Fitters check the tension of a robot arm's toothed belt through a window in the cast aluminium elbow. This cover closes that window for the rest of the time. The window is 100 × 68 mm with 14 mm corners, in a flat milled face, and four M5 threads, right through the 11 mm wall, lie at (±56, ±40) from its centre. Lint must stay out; there is no pressure and no load. The yearly need is 400.

The face is flat and milled, so a flat plate closes it without any forming. It is laser-cut from 4 mm 6061 and painted.

At 128 × 96 mm it overlaps the window by 14 mm all round, which keeps the screws outside the opening. The corners are rounded to 10 mm, which leaves 7 mm from the centre of each 5.5 mm hole to the nearest edge. An M5 × 14 screw passes the plate and uses 10 mm of the thread.

There is no gasket. Two flat metal faces hold back lint, though not the finest dust, and the cover can come off often with no seal to renew.

The part in CadQuery (millimetres):

```python
"""Belt cover."""

import cadquery as cq

CLEARANCE = {3: 3.4, 4: 4.5, 5: 5.5, 6: 6.6, 8: 9, 10: 11, 12: 13.5, 14: 15.5, 16: 17.5}


def corners(x, y):
    return [(x, y), (-x, y), (-x, -y), (x, -y)]


BELT_COVER_L = 128
BELT_COVER_H = 96
BELT_COVER_HOLES = corners(BELT_COVER_L / 2 - 8, BELT_COVER_H / 2 - 8)
REAR_T = 4

result = (
    cq.Workplane("XY")
    .rect(BELT_COVER_L, BELT_COVER_H)
    .extrude(REAR_T)
    .edges("|Z")
    .fillet(10)
    .faces(">Z")
    .workplane(origin=(0, 0, REAR_T))
    .pushPoints(BELT_COVER_HOLES)
    .hole(CLEARANCE[5])
)
```
